- Lower half of a 114 g folding quadcopter's body. Datum: centre of the joint with the upper half; nose -y, z up, mm.
- Upper half: outline 126.6 x 55.8, hinge lugs at (±40, ±55.5). 1.7 screws close the body from below: into the upper half at (±46, 59), and into the front hinges' caps at (39.2, -58.5) and (-37, -54.7).
- Front arms: bore 12.8, top face z -6.1, height 11.2. They turn about (±40, -55.5). Their leads pass through the hinge. Each rotor lifts 0.6 N, 88 from the hinge. A sprung 2.6 plunger acts at (±33.1, -59.5). A retainer under each hinge keeps the arm on: it has two keys in the post's end, and a 1.7 screw from inside the body at (37, -54.7) and (-39.2, -58.5).
- Battery tray: underside z -8.7, fixings (±17.2, -20.5 and 22.5).
- Battery door: 29.8 wide, y -26.8 to 43.8. It hooks over the floor at the rear and latches at the front.
- Small boards: underside z -15, fixings (±7.5, 52.5), (9, -47), (-9, -32). The rear one's switch has a lever 1.5 square, which passes through the belly at (0, 52.5) and slides 2 along x.
- Camera: 8.4 square, barrel 7.3, axis z -5.4, facing forward.
- Skid pegs: 2.9 x 3.8 at (±20.5, -42.8 and 32.2).
- Aerial: 4.4 across, along y at x 26.8, z -22.9.
- Dry outdoor use; 100,000 a year.

Nearly everything meets this piece along z, so I mould it in ABS with the parting at the joint and let posts, bosses and sockets draw straight. Only the 7.6 mm lens opening needs a slide. Walls are 0.8 mm to save mass, and the flanks have 3° of draft.

Each front arm turns on a hollow post, 12.6 mm across at its root and 12.4 at its tip, so it runs free in the 12.8 bore. The leads go down inside it and leave by a 6.5 mm window. The first 3 mm stay a closed ring, because the bending is greatest there: 0.6 N x 88 mm = 53 N mm. Ribs of 0.7 mm carry the walls of each front lug's neck through the barrel and on into the body, so that this moment doesn't end in a thin skin.

The skid sockets are 3.0 x 3.9 mm and 6 deep, open at the top for a catch. A ledge runs along each side of the door's opening.

The model, in build123d:

```python
"""Lower shell."""

import math
from functools import cache
from build123d import *

UP = (Align.CENTER, Align.CENTER, Align.MIN)
OUTWARD = (Align.MIN, Align.CENTER)
SIDES = (1, -1)
WALL = 0.8
SKIN_DRAFT = 1.5
DRAFT, SEAT_DRAFT = 0.75, 0.55  # ribs, bosses and cored holes; faces that something runs on
RIB = 0.7
PLAY = 0.1
LEAD_IN = 0.3
SCREW_L = 4
PILOT = 1.1
BOSS = 3.0
HINGE_CLEAR = 2.0
HINGE_RECESS = 3.5
HINGE_BOSS = 3.3
SEAM = 66.5
BODY_L, BODY_W = 126.6, 55.8
FLANK_R, NOSE_R, CORNER_R = 600, 36, 12
BELLY, BELLY_R, BELLY_DRAFT = 19.5, 3, 3
FLOOR = WALL - BELLY
LENS_Z, LENS_HOLE = -5.4, 7.6
LOWER_RIBS_Y = (-20, 16)
LOWER_TAB_H = 1.5
BELLY_VENT_Y, BELLY_VENT_PITCH, BELLY_VENT, SIDE_VENT_X, SIDE_VENT = -41.5, 3.6, (13, 2.2), 21.2, (13, 3.8)
HINGE_X, HINGE_Y = 40, 55.5
ARM_ANGLE, FOLD = 30, 120  # open, from the x axis; travel
BARREL_R = 11.1
NECK_W = 15
NECK_BLEND_R = 3.5
UNDER_BLEND = 2
LUG_UP, LUG_DOWN = 6.5, 6
POST_D, POST_BORE, POST_PLAY, POST_WINDOW, POST_SILL = 12.6, 11, 0.2, 6.5, 3
END_PLAY, KEY_H, KEY_T = 0.2, 4.2, 1  # of an arm along its post; the retainer's two keys
SCREW_OFFSET, SCREW_SPREAD, LUG_SCREW_R = 3.1, 45, 6.9  # screws stand behind the leads in a post, and at the end of a rear lug
LUG_RIB_H = 4  # a rib from each rear post to the end of its lug
BRACKETS = {1: (13, 19), -1: (16, 23)}  # from and to, from the hinge: a neck's outer and inner wall go on into the body
DOWEL_R, DOWEL_D, DOWEL_L = 8.8, 2, 2.5  # keeps the halves of a front lug from sliding, so that they bend as one box
DETENT_R = 8
PLUNGER_L = 5.5
POCKET_D = 2.7
DIMPLE = 0.6
DETENT_TURN = 180 + FOLD / 2  # the plunger stands opposite the post's window
SPRING_FITTED = 4.8
ROOT_H = 11.2
RIM = 1.8
FRONT_ARM_Z, REAR_ARM_Z = -LUG_DOWN - PLAY - ROOT_H, LUG_UP + PLAY
GATE_PAD_D = 2.4
SKID_Y = -5.3
SKID_SPAN = 75
SKID_LEG = 47.5
SKID_LEAN = 27
SKID_W = 5.8
SKID_H = 5.2
KNEE_R = 3
KNEE_X = 25
SKID_STUB = 6
KNEE_Z = (SKID_LEG + SKID_W / 2) * math.cos(math.radians(SKID_LEAN)) - KNEE_R * math.sin(math.radians(SKID_LEAN)) - SEAM
NOTCH_Z = KNEE_Z + KNEE_R + SKID_H
PEG_T = 3
PEG_W = 3.8
PEG_L = 6
PEG_PLAY = 0.1
NOTCH_PLAY = 0.3
PEG_X = KNEE_X - SKID_STUB + PEG_T / 2
CELL_T = 8
PAD_FITTED = 2
DOOR_W = 30.2
DOOR_FRONT = -27
DOOR_REAR = 44
LEDGE = 1
NAIL_D, NAIL_DEPTH = 10.4, 1.6  # the recess in the belly before the latch
CELL_Z = FLOOR + PAD_FITTED
DECK_Z = CELL_Z + CELL_T
TRAY_SCREW_X, TRAY_BARS_Y = 17.2, (-20.5, 22.5)  # a bar crosses each end of the cell, with a screw at each side
TRAY_SCREWS = [(side * TRAY_SCREW_X, y) for y in TRAY_BARS_Y for side in SIDES]
SWITCH_Y = 52.5
SWITCH_SCREW_X = 7.5
LEVER = (1.5, 1.5, 2)
SWITCH_TRAVEL = 2
SMALL_BOARD_Z = FLOOR + 3.7  # switch board and video board
VIDEO_Y = -39.5
VIDEO_SCREWS = [(9, -7.5), (-9, 7.5)]
CAMERA_W = 8.4
CAMERA_Y = -55.9
CAMERA_SCREW_X = 6
CAMERA_PAD_FITTED = 0.7
AERIAL_X = 26.8
AERIAL_Z = -22.9
AERIAL_D = 4.4
AERIAL_SEAT_Y = -19.8
BELLY_GATE = (23.4, AERIAL_SEAT_Y)  # a pad behind the aerial's seat
CORNERS = {"front left": (1, -1), "front right": (-1, -1), "rear left": (1, 1), "rear right": (-1, 1)}
FRONT, REAR = ("front left", "front right"), ("rear left", "rear right")


def tan(degrees):
    return math.tan(math.radians(degrees))


def polar(radius, degrees):
    return radius * math.cos(math.radians(degrees)), radius * math.sin(math.radians(degrees))


def hand(corner):
    """1 where the rotor turns anticlockwise seen from above. The arm folds the other way round."""
    return math.prod(CORNERS[corner])


def hinge(corner, turn=0):
    """The hinge's axis on the seam, x along the open arm or so many degrees toward the folded one."""
    sx, sy = CORNERS[corner]
    heading = sy * (ARM_ANGLE if sx > 0 else 180 - ARM_ANGLE)
    return Location((sx * HINGE_X, sy * HINGE_Y, 0), heading - hand(corner) * turn)


def on_lug(corner, radius, turn):
    """The place (x, y) at that radius from a hinge's axis."""
    return tuple((hinge(corner, turn) * Pos(radius, 0)).position)[:2]


def behind_leads(corner, aside):
    """The frame of a post, turned so that a screw stands on its -x axis: two stand side by side in a front post, one in a rear post."""
    return hinge(corner, FOLD / 2) * Rot(0, 0, aside * SCREW_SPREAD if corner in FRONT else 0)


def cap_screw_at(corner):
    return tuple((behind_leads(corner, 1) * Pos(-SCREW_OFFSET, 0)).position)[:2]


def retainer_screw_at(corner):
    return tuple((behind_leads(corner, -1) * Pos(-SCREW_OFFSET, 0)).position)[:2]


def lug_screw_at(corner):
    return on_lug(corner, LUG_SCREW_R, 0)


def detent_at(corner):
    return on_lug(corner, DETENT_R, DETENT_TURN)


def pin(at, d, root, tip, mode=Mode.ADD, taper=DRAFT):
    """A round boss or cored hole along z, d across at its tip and wider toward its root."""
    radii = (d / 2 + abs(tip - root) * tan(taper), d / 2)
    with Locations((*at, min(root, tip))):
        if taper:
            Cone(*(radii if tip > root else radii[::-1]), abs(tip - root), align=UP, mode=mode)
        else:
            Cylinder(d / 2, abs(tip - root), align=UP, mode=mode)


def rib(at, size, root, tip, angle=0, mode=Mode.ADD):
    """A rib or cored pocket along z, of that size (x, y) at its tip and wider toward its root."""
    more = 2 * abs(tip - root) * tan(DRAFT)
    with BuildPart(mode=Mode.PRIVATE) as wedge:
        with BuildSketch():
            Rectangle(size[0] + more, size[1] + more)
        extrude(amount=abs(tip - root), taper=DRAFT)
    add(Plane((*at, root), x_dir=(*polar(1, angle), 0), z_dir=(0, 0, tip - root)) * wedge.part, mode=mode)


def drafted(plan, height, angle=SKIN_DRAFT):
    """An outline on z = 0 drawn up, or down, with draft."""
    with BuildPart() as prism:
        extrude(plan, abs(height))
        draft(prism.faces().sort_by(Axis.Z)[1:-1], Plane.XY, angle)
    return prism.part if height > 0 else prism.part.rotate(Axis.Y, 180)


@cache
def body_plan(inset=0):
    """The body's outline at the seam: two long flanks, nose and tail, and four round corners."""
    with BuildSketch() as plan:
        Rectangle(2 * BODY_W, 2 * BODY_L)
        for side in SIDES:
            with Locations(Location((side * (BODY_W / 2 - FLANK_R), 0), 90)):
                Circle(FLANK_R - inset, mode=Mode.INTERSECT)
        for side in SIDES:
            with BuildSketch(mode=Mode.SUBTRACT), Locations((0, side * (BODY_L / 2 - NOSE_R))):
                Rectangle(2 * BODY_W, BODY_L, align=(Align.CENTER, Align.MIN if side > 0 else Align.MAX))
                Circle(NOSE_R - inset, mode=Mode.SUBTRACT)
        fillet([v for v in plan.vertices() if abs(v.X) > 1 and abs(v.Y) > BODY_L / 4], CORNER_R - inset)
    return plan.sketch


@cache
def lug_plan(inset=0):
    """The four lugs, whose necks blend into the body just inside its skin."""
    with BuildSketch() as plan:
        add(body_plan(inset + 0.25))
        smooth = [v.center() for v in plan.vertices()]
        with Locations(*[hinge(corner) for corner in CORNERS]):
            Circle(BARREL_R - inset)
            Rectangle(2.4 * BARREL_R, NECK_W - 2 * inset, align=(Align.MAX, Align.CENTER))
        inside = [v for v in plan.vertices() if abs(v.X) < HINGE_X and all((v.center() - s).length > 0.01 for s in smooth)]
        fillet(inside, NECK_BLEND_R + inset)
    return plan.sketch


def lug_blends(level, wall_draft, size):
    """The hollows that run from the lugs' flat faces, above or below the seam, into the body's wall."""
    height = abs(level)
    foot = body_plan(height * tan(wall_draft) + PLAY).wire().moved(Pos(0, 0, height))
    outward = (foot % 0).cross(Vector(0, 0, 1))
    outward *= math.copysign(1, outward.dot(foot @ 0))
    with BuildPart() as blends:
        with BuildSketch(Plane(foot @ 0, x_dir=outward, z_dir=outward.cross(Vector(0, 0, 1)))):
            with BuildLine():
                Polyline((-size * tan(wall_draft), size), (-size * tan(wall_draft), -PLAY), (size + 0.2, -PLAY))
                SagittaArc((size + 0.2, -PLAY), (-size * tan(wall_draft), size), size / 4.4)
            make_face()
        sweep(path=foot)
        add(Pos(0, 0, height - WALL) * drafted(lug_plan(0.5), 2 * size + WALL), mode=Mode.INTERSECT)
    return blends.part if level > 0 else blends.part.rotate(Axis.Y, 180)


@cache
def lower_skin(inset=0):
    """The lower shell's outside, notched for the skids' knees and for a fingernail, or what lies so far within it."""
    with BuildPart() as skin:
        add(drafted(body_plan(inset), inset - BELLY, BELLY_DRAFT))
        fillet(skin.faces().sort_by(Axis.Z)[0].edges(), BELLY_R - inset)
        with BuildPart() as lugs:
            add(drafted(lug_plan(inset), inset - LUG_DOWN))
            if not inset:
                fillet(lugs.faces().sort_by(Axis.Z)[0].edges(), 0.3)
        for x, y in skid_sockets():
            reach = BODY_W / 2 - PEG_X + PEG_T
            rib((x + math.copysign(reach / 2 - PEG_T / 2 - 0.3, x), y), (reach + 2 * inset, SKID_W + 2 * NOTCH_PLAY + 2 * inset), -BELLY - 1, NOTCH_Z + inset, mode=Mode.SUBTRACT)
        pin((0, DOOR_FRONT), NAIL_D + inset, -BELLY - 1, NAIL_DEPTH + inset - BELLY, Mode.SUBTRACT, taper=45)
    return skin.part


def skid_sockets():
    return [(side * PEG_X, SKID_Y + end * SKID_SPAN / 2) for side in SIDES for end in SIDES]


def hinge_post(corner, root, tip):
    """The hollow post that an arm turns on. It is a closed ring at its root, and has a window for the leads beyond."""
    centre, way = on_lug(corner, 0, 0), math.copysign(1, tip - root)
    with BuildPart() as post:
        pin(centre, POST_D - POST_PLAY, root, tip, taper=SEAT_DRAFT)
        chamfer(post.edges().filter_by(GeomType.CIRCLE).sort_by(Axis.Z)[-1 if way > 0 else 0], LEAD_IN)
        pin(centre, POST_BORE - 0.6, tip, root, Mode.SUBTRACT)
        rib(on_lug(corner, POST_D / 2, FOLD / 2), (POST_D / 2, POST_WINDOW), tip, root + way * POST_SILL, hinge(corner, FOLD / 2).orientation.Z, Mode.SUBTRACT)
    return post.part


def lead_hole(corner, face):
    """The opening in a lug's plate, inside the post. A motor's plug passes it."""
    with BuildSketch(Plane.XY.offset(face)) as hole:
        with Locations(hinge(corner, FOLD / 2)):
            Circle(POST_BORE / 2 - 0.4)
            with Locations((-0.4, 0)):
                Rectangle(POST_D, POST_D, align=OUTWARD, mode=Mode.INTERSECT)
    return hole.sketch


def lug_ribs(corner, face, inward):
    """Ribs inside a lug that tie the plunger's pocket, and the dowel or the screw's boss, to the barrel's wall."""
    plate, start = face + inward * WALL, POST_BORE / 2 - 0.2
    with BuildPart() as ribs:
        rib(on_lug(corner, BARREL_R - 1, DETENT_TURN), (2, POCKET_D), face, 0, hinge(corner, DETENT_TURN).orientation.Z)
        if corner in FRONT:
            rib(on_lug(corner, BARREL_R - 1, 0), (2, 2 * RIB), face, 0, hinge(corner).orientation.Z)
        else:
            rib(on_lug(corner, (start + BARREL_R) / 2, 0), (BARREL_R - start, RIB), face, plate + inward * LUG_RIB_H, hinge(corner).orientation.Z)
    return ribs.part


def neck_brackets(corner, root, has_post):
    """Both walls of a lug's neck go straight on into the body. In the half that has the post they also go on through the barrel."""
    with BuildPart() as brackets:
        for side, (start, end) in BRACKETS.items():
            start = -BARREL_R if has_post else start
            place = hinge(corner) * Pos(-(start + end) / 2, side * hand(corner) * (NECK_W / 2 - WALL))
            rib(tuple(place.position)[:2], (end - start, RIB), root, 0, place.orientation.Z)
    return brackets.part


def pocket_floor(corner):
    depth = PLUNGER_L - DIMPLE + SPRING_FITTED  # from the arm's plate
    return FRONT_ARM_Z + ROOT_H + depth if corner in FRONT else REAR_ARM_Z + RIM - depth


def detent_pocket(corner, face, mouth):
    """A boss inside a lug, bored from the arm's side: parallel where it guides the plunger, drafted round the spring."""
    at, floor = detent_at(corner), pocket_floor(corner)
    inward = math.copysign(1, floor - mouth)
    guided = floor - inward * (SPRING_FITTED - DIMPLE - PLAY)
    pin(at, POCKET_D + 2 * RIB, face + inward * WALL, floor + inward * WALL, taper=SEAT_DRAFT)
    pin(at, POCKET_D, mouth, guided, Mode.SUBTRACT, taper=0)
    pin(at, POCKET_D - PLAY, guided, floor, Mode.SUBTRACT, taper=SEAT_DRAFT)


def seam_ribs(places, thickness, root, tip):
    """Ribs that stiffen a shell's flanks, and their tips, which reach across the seam and locate the other shell."""
    with BuildPart() as ribs:
        for y in places:
            for side in SIDES:
                rib((side * BODY_W / 2, y), (4.6, thickness), root, tip)
    with BuildPart() as tabs:
        add(drafted(body_plan(WALL + 0.05), tip, 8))
        add(ribs.part, mode=Mode.INTERSECT)
    return ribs.part, tabs.part


REAR_CAP_Z = REAR_ARM_Z + ROOT_H + END_PLAY - PLAY
CAP_BOSS_L = REAR_CAP_Z - LUG_UP


def door_opening(inset=0):
    with BuildSketch(Plane.XY.offset(-BELLY)) as opening:
        with Locations((0, (DOOR_FRONT + DOOR_REAR) / 2)):
            RectangleRounded(DOOR_W - 2 * inset, DOOR_REAR - DOOR_FRONT - 2 * inset, 2 - inset)
    return opening.sketch


def small_board_screws():
    return [(x, VIDEO_Y + y) for x, y in VIDEO_SCREWS] + [(side * SWITCH_SCREW_X, SWITCH_Y) for side in SIDES]


STRAP_Z = LENS_Z + CAMERA_W / 2 + CAMERA_PAD_FITTED
CAMERA_SCREWS = [(side * CAMERA_SCREW_X, CAMERA_Y) for side in SIDES]
PILOT_DEPTH = SCREW_L - WALL + 0.8


@cache
def make_lower_shell():
    ribs, tabs = seam_ribs(LOWER_RIBS_Y, RIB, -BELLY, LOWER_TAB_H)
    with BuildPart() as room:
        add(lower_skin(WALL))
        add(ribs, mode=Mode.SUBTRACT)
        add([neck_brackets(corner, -BELLY, corner in FRONT) for corner in CORNERS], mode=Mode.SUBTRACT)
        add([lug_ribs(corner, -LUG_DOWN, 1) for corner in FRONT], mode=Mode.SUBTRACT)
    with BuildPart() as shell:
        add(lower_skin())
        add(lug_blends(-LUG_DOWN, BELLY_DRAFT, UNDER_BLEND))
        add(room.part, mode=Mode.SUBTRACT)
        add(tabs)
        for corner in FRONT:
            add(hinge_post(corner, -LUG_DOWN, FRONT_ARM_Z + WALL))
            with Locations(hinge(corner, FOLD / 2) * Pos(-POST_D / 2, 0, FRONT_ARM_Z)):  # slot for the retainer's second key
                Box(POST_D / 3, KEY_T + PLAY, KEY_H - 0.5, align=UP, mode=Mode.SUBTRACT)
            extrude(lead_hole(corner, -LUG_DOWN), WALL, mode=Mode.SUBTRACT)
            pin(cap_screw_at(corner), HINGE_BOSS, WALL - LUG_DOWN, LUG_UP - CAP_BOSS_L, taper=0)
            for at in (cap_screw_at(corner), retainer_screw_at(corner)):
                pin(at, HINGE_CLEAR, -LUG_DOWN, 0, Mode.SUBTRACT, taper=0)
            detent_pocket(corner, -LUG_DOWN, -LUG_DOWN)
            pin(on_lug(corner, DOWEL_R, 0), DOWEL_D - PLAY / 2, WALL - LUG_DOWN, DOWEL_L, taper=SEAT_DRAFT)
        for corner in REAR:  # wells for the screws that close the body
            pin(lug_screw_at(corner), HINGE_RECESS + 2 * WALL, WALL - LUG_DOWN, 0)
            rib(on_lug(corner, BARREL_R - 1.3, 0), (1.4, RIB), WALL - LUG_DOWN, 0, hinge(corner).orientation.Z)
            pin(lug_screw_at(corner), HINGE_RECESS, -LUG_DOWN, -WALL, Mode.SUBTRACT)
            pin(lug_screw_at(corner), HINGE_CLEAR, -WALL, 0, Mode.SUBTRACT, taper=0)
        for at in skid_sockets():  # a peg's two barbs hook over its socket's rim
            rib(at, (PEG_T + 2 * WALL, PEG_W + PEG_PLAY + 2 * WALL), NOTCH_Z + WALL, NOTCH_Z + PEG_L)
            with Locations((*at, NOTCH_Z)):
                Box(PEG_T, PEG_W + PEG_PLAY, PEG_L, align=UP, mode=Mode.SUBTRACT)
        # battery door, with a ledge along each side
        extrude(door_opening(), WALL + NAIL_DEPTH, mode=Mode.SUBTRACT)
        with Locations(*[(side * DOOR_W / 2, (DOOR_FRONT + DOOR_REAR) / 2, FLOOR) for side in SIDES]):
            Box(2 * LEDGE, DOOR_REAR - DOOR_FRONT - 6, WALL, align=UP)
        # camera cradle
        rib((0, CAMERA_Y), (2 * CAMERA_SCREW_X, WALL), FLOOR, LENS_Z - CAMERA_W / 2)
        bosses = [(at, STRAP_Z) for at in CAMERA_SCREWS] + [(at, DECK_Z) for at in TRAY_SCREWS] + [(at, SMALL_BOARD_Z) for at in small_board_screws()]
        for at, top in bosses:
            pin(at, BOSS, FLOOR, top)
            pin(at, PILOT, top, max(FLOOR, top - PILOT_DEPTH), Mode.SUBTRACT, taper=0)
        with Locations(Plane.XZ.offset(BODY_L / 2)), Locations((0, LENS_Z)):
            Cylinder(LENS_HOLE / 2, 4, mode=Mode.SUBTRACT)
        # vents, the switch's slot, and the aerial's seat
        with BuildSketch(Plane.XY.offset(-BELLY)):
            with Locations((0, BELLY_VENT_Y)), GridLocations(BELLY_VENT_PITCH, 0, 4, 1):
                SlotOverall(*BELLY_VENT, rotation=90)
            with Locations(*[(side * SIDE_VENT_X, SKID_Y) for side in SIDES]), GridLocations(0, BELLY_VENT[0] + 1.5, 1, 4):
                SlotOverall(*SIDE_VENT, rotation=90)
            with Locations((0, SWITCH_Y)):
                RectangleRounded(LEVER[0] + SWITCH_TRAVEL + 1, LEVER[1] + 1, 0.4)
        extrude(amount=WALL, mode=Mode.SUBTRACT)
        with BuildPart():
            rib((AERIAL_X - 1.6, AERIAL_SEAT_Y), (1.7, 9), BELLY_R - BELLY, AERIAL_Z)
            pin(BELLY_GATE, GATE_PAD_D, FLOOR, AERIAL_Z, taper=3)
            add(lower_skin(WALL / 2), mode=Mode.SUBTRACT)
            with Locations(Location((AERIAL_X, AERIAL_SEAT_Y, AERIAL_Z), (90, 0, 0))):
                Cylinder(AERIAL_D / 2 + 0.03, 12, mode=Mode.SUBTRACT)
    return shell.part


result = make_lower_shell()
```
